Between the chassis and the shell of a walking-assistant robot an open side shows a circuit board, which must be shielded from shoes and from two wheels; 20 covers are needed a year. Take the chassis top as zero height and measure out from the central axis along the middle of the opening: the shell's edge is 66 mm up at a radius of 154 mm, three 4.5 mm holes for M4 screws from below lie 122.5 mm out at -26, 0 and 26 mm across, the board's edge is 122 mm out and 10 mm up, and a 6 mm spacer at (118, -38) and a 14 mm post at (113, -53) stand on the chassis. The wheels' axes point 60 degrees to either side, and their rollers come in to 135 mm from the central axis and rise 35 mm above the chassis.

The cover has to close a side and then turn in behind both wheels, so it is one sheet with two wings. At this volume laser cutting and bending need no tool. The sheet is 5052-H32, which bends well, 2.5 mm thick against knocks.

The wall stands 138 mm out and reaches 62 mm up, 4 mm short of the shell. A long wing of 110 mm folds in by 60 degrees and so runs parallel to its wheel, about 10 mm from the rollers. The wing on the other side is as long and folds alike, 65 mm from the middle, and clears the board's corner by 2 mm. A short one of 16 mm at 45 degrees would only round that corner: it would end about 17 mm before the wheel begins, and leave the board's end, 70 mm across, open to what that wheel throws up. This second wing reaches only 50 mm up, 15 mm above the rollers, to pass about 12 mm under the battery's leads. Its top edge steps down in the flat wall, 10 mm before the fold, so the step stays out of the bend. This wheel has to come off while the cover is slid in along the other one.

A foot 23 mm wide turns in under the board. It takes three clinch nuts for screws from below, as the board's edge hangs over them. One corner is notched to clear the spacer and the post.

Beyond the foot the wall starts 6.5 mm above the chassis. The foot's bend has an outside radius of 5 mm, so the wall's lower edge stays clear of it.

The model, in CadQuery:

```python
"""Side cover. The origin is on the chassis top at the wall's outer face, 138 mm out from the central axis; X points outward, Z up."""

import math
import cadquery as cq

CLINCH_HOLE = 5.4  # self-clinching nut M4
SIDE_COVER_R = 138
SIDE_COVER_H, COVER_CORNER = 62, 3
WINGS = [(65, 110, 60), (65, 110, 60)]  # the fold from the middle, length and angle; the first is on the -Y side
LOW_WING_H, STEP_Y = 50, 55  # the +Y wing passes under the battery's leads; its top edge steps down before the bend
SIDE_FOOT_L = 100
SIDE_PITCH = 26
NOTCH_ROOM = 4
COVER_T, COVER_FOOT_W, COVER_FOOT_HOLE, COVER_GAP = 2.5, 23, 15.5, 6.5
BOARD_AT = (87, 14)
BOARD_SCREWS = [(x, y) for x in (-31, 31) for y in (-52, 52)]


def polar(radius, angle):
    return radius * math.cos(math.radians(angle)), radius * math.sin(math.radians(angle))


SIDE_SCREWS = [(-COVER_FOOT_HOLE, j * SIDE_PITCH) for j in (-1, 0, 1)]
FOOT_NOTCH = (BOARD_AT[0] + BOARD_SCREWS[2][0] - SIDE_COVER_R + NOTCH_ROOM, BOARD_AT[1] + BOARD_SCREWS[2][1] + NOTCH_ROOM)  # clears a board spacer and a post


def wing_corners(j, fold, length, angle):
    """The corners of a wing's section: outer tip, outer fold, inner fold, inner tip."""
    dx, dy = polar(length, j * (90 + angle))
    tx, ty = polar(COVER_T, j * (angle - 180))
    tip = (dx, j * fold + dy)
    inner_fold = (-COVER_T, j * (fold - COVER_T * math.tan(math.radians(angle / 2))))
    return [tip, (0, j * fold), inner_fold, (tip[0] + tx, tip[1] + ty)]


def cover_foot():
    bend = 2 * COVER_T
    return (
        cq.Workplane("XZ")
        .moveTo(-COVER_FOOT_W, 0)
        .lineTo(-bend, 0)
        .tangentArcPoint((0, bend), relative=False)
        .lineTo(0, COVER_GAP + 1)
        .lineTo(-COVER_T, COVER_GAP + 1)
        .lineTo(-COVER_T, bend)
        .tangentArcPoint((-bend, COVER_T), relative=False)
        .lineTo(-COVER_FOOT_W, COVER_T)
        .close()
        .extrude(SIDE_FOOT_L / 2, both=True)
    )


low, high = [wing_corners(j, *wing) for j, wing in zip((-1, 1), WINGS)]
cover = (
    cq.Workplane("XY", origin=(0, 0, COVER_GAP))
    .polyline([low[0], low[1], high[1], high[0], high[3], high[2], low[2], low[3]])
    .close()
    .extrude(SIDE_COVER_H - COVER_GAP)
    .edges("|Z and >>X[-2]")
    .fillet(COVER_T)
    .edges("|Z and >X")
    .fillet(2 * COVER_T)
)
cover = cover.cut(
    cq.Workplane("XY", origin=(0, STEP_Y, LOW_WING_H))
    .box(2 * SIDE_COVER_R, SIDE_COVER_R, SIDE_COVER_H, centered=(True, False, False))
)
cover = cover.edges().filter(lambda e: abs(e.Length() - COVER_T) < 0.01).fillet(COVER_CORNER)

cover = cover.union(cover_foot())
cover = cover.cut(cq.Workplane("XY").pushPoints(SIDE_SCREWS).circle(CLINCH_HOLE / 2).extrude(COVER_T))
cover = cover.cut(
    cq.Workplane("XY")
    .box(COVER_FOOT_W, SIDE_FOOT_L, COVER_T, centered=False)
    .translate((FOOT_NOTCH[0] - COVER_FOOT_W, FOOT_NOTCH[1] - SIDE_FOOT_L, 0))
)

result = cover
```
